Two of these parts, 60,000 a year, together carry 100 A from the swinging trunnion of an outdoor fuse holder into a brass hinge, in salty air. The hinge offers a flat ledge, facing down, with two 3.1 mm rivet holes 7.2 mm apart; from the rear hole at that face, the trunnion's convex land, of 24.5 mm radius, is to be touched 22.4 mm ahead and 29.1 mm below, where it faces backward and 10° downward. Contact must last while the land draws away by about 3 mm, helped by a steel leaf 0.91 mm thick that nests inside the part's bend with an inner radius of 5.5 mm, and the ledge's walls leave 5 mm behind the rear hole and 7 mm outboard, with a 6.35 mm radius in the corner, while 8 mm is free inboard.

The part must conduct like copper and still spring back, so it is CuCr1Zr, cold-rolled and aged, with silver on it for the contact faces. A progressive die makes it from 1.21 mm strip.

At 13 mm width it carries 50 A / 15.7 mm² = 3.2 A/mm², and 4.2 beside a rivet hole. The path is short, and trunnion and hinge cool it; the temperature is to be tested.

The flange lies directly against the ledge, so current enters the brass without crossing the steel leaf. The leg turns down by 80°, which makes it tangent to the land, and runs 9 mm past the point of touch. The inner radius of 6.4 mm is the steel leaf's 5.5 mm plus its thickness, so the two nest.

This is the shape in the closed cutout; the die leaves the bend 2.7° more open, for preload. Corners of 5 mm at the root clear the rounded corner of the seat, which 3 mm corners would hit.

CAD program (CadQuery, mm):

```python
"""Lower contact.

x runs ahead and z up. The rear rivet hole meets the ledge's face at x = 75.2, y = 0, z = -131.38, not at the origin.
"""

from math import cos, radians, sin, tan
import cadquery as cq

JOURNAL, LEAN = (111.5, -168.5), 1.2
LAND = (10, 12.5)
LAND_R = 24.5
LEDGE_TOP = -126.5
RIVET_HOLE = 3.1
RIVET_GRIP = 7
RIVET_X = (75.2, 82.4)
CONTACT_T = 1.21
CONTACT_W = 13
CONTACT_ROOT = 70.6
CONTACT_TIP = 9
CONTACT_SLOPE = 10
BACKUP_T, BACKUP_R, CONTACT_CORNERS = 0.91, 5.5, (5, 3)


def step(point, length, angle):
    """The point that lies a length away in the side view, at an angle from +x toward +z."""
    return point[0] + length * cos(radians(angle)), point[1] + length * sin(radians(angle))


def ply(depth):
    """The line of a strip's face that lies so far under the hinge's ledge and behind the trunnion's land."""
    (x, z), level = step(TOUCH, -depth, CONTACT_SLOPE), LEDGE_UNDER - depth
    return [(CONTACT_ROOT, level), (x - (level - z) * tan(radians(CONTACT_SLOPE)), level), step((x, z), CONTACT_TIP, CONTACT_SLOPE - 90)]


LEDGE_UNDER = LEDGE_TOP - RIVET_GRIP + CONTACT_T + BACKUP_T
TOUCH = step(step(step(JOURNAL, LAND[0], -LEAN), LAND[1], 90 - LEAN), -LAND_R, CONTACT_SLOPE)
OUTER, INNER = ply(0), ply(CONTACT_T)


def bend(line):
    """Selects the edge across the strip at the bend of a face's line."""
    x, z = line[1]
    return cq.selectors.NearestToPointSelector((x, 0, z))


# A bent strip with rounded corners at both ends
part = (
    cq.Workplane("XZ")
    .polyline(OUTER + INNER[::-1])
    .close()
    .extrude(CONTACT_W / 2, both=True)
)
part = part.edges(bend(OUTER)).fillet(BACKUP_R + BACKUP_T + CONTACT_T)
part = part.edges(bend(INNER)).fillet(BACKUP_R + BACKUP_T)
part = part.edges("|Z").fillet(CONTACT_CORNERS[0])
part = part.faces("<Z").edges("not |Y").fillet(CONTACT_CORNERS[1])

# Rivet holes
part = (
    part.faces(">Z")
    .workplane(origin=(0, 0, 0))
    .pushPoints([(x, 0) for x in RIVET_X])
    .hole(RIVET_HOLE)
)

result = part
```
